To seal the cable entry of a drone's controller, a silicone block standing 0.8 mm proud of its pocket has to be pressed flush and held there, outdoors, for the life of the set. From the gland's centre, across and up, rubber collars on the block reach 3 beyond the pocket's face once it is flush: 6.7 across at (7, 0) and (-7, 0), 7.7 at (0, 7) and 5.2 at (0, -7). The case offers M2.5 threads at (±7, ±7) on a round boss of 26 mm, and 500 plates are needed a year.

The rubber pushes back over the whole cross between the screws, so the cover must stay flat. A 3 mm disc of 6061 does that and matches the collars' reach, so they end flush with its face and line the full depth of each hole. It is 26 mm across, like the boss.

The outline and the cable holes are laser cut, and the screw holes are drilled in a jig. Tumbling takes off the sharp edges, and anodising protects it outdoors.

Cable holes are 0.2 larger than the collars: 6.9 twice, 7.9 and 5.4. Four 2.9 holes pass the M2.5 screws. The narrowest metal, between a screw hole and the 7.9 hole, is 7 - 1.45 - 3.95 = 1.6 mm.

The model, in build123d:

```python
"""Supply plate."""

from build123d import *

LEAD_D = 5.5
GLAND_D = 26
GLAND_T = 3
GLAND_PITCH = 7  # cables and screws from the gland's middle
SIGNAL_D, LAMP_D = 6.5, 4
SUPPLY_HOLES = [(GLAND_PITCH, 0, LEAD_D), (-GLAND_PITCH, 0, LEAD_D), (0, GLAND_PITCH, SIGNAL_D), (0, -GLAND_PITCH, LAMP_D)]  # plus, minus, signal, lamp: across, up, cable
SUPPLY_SCREWS = [(a * GLAND_PITCH, b * GLAND_PITCH) for a in (-1, 1) for b in (-1, 1)]
COLLAR_WALL, COLLAR_PLAY = 0.6, 0.1  # the seals' collars line the holes of their plates
CLEARANCE = {2: 2.2, 2.5: 2.9, 3: 3.4, 4: 4.5}
UP = (Align.CENTER, Align.CENTER, Align.MIN)


def gland_holes(holes, screws):
    with BuildSketch(mode=Mode.PRIVATE) as sketch:
        for u, v, d in [(u, v, cable + 2 * (COLLAR_WALL + COLLAR_PLAY)) for u, v, cable in holes] + [(u, v, CLEARANCE[2.5]) for u, v in screws]:
            with Locations((u, v)):
                Circle(d / 2)
    return sketch.sketch


with BuildPart() as plate:
    Cylinder(GLAND_D / 2, GLAND_T, align=UP)
    extrude(gland_holes(SUPPLY_HOLES, SUPPLY_SCREWS), amount=GLAND_T, mode=Mode.SUBTRACT)

result = plate.part
```
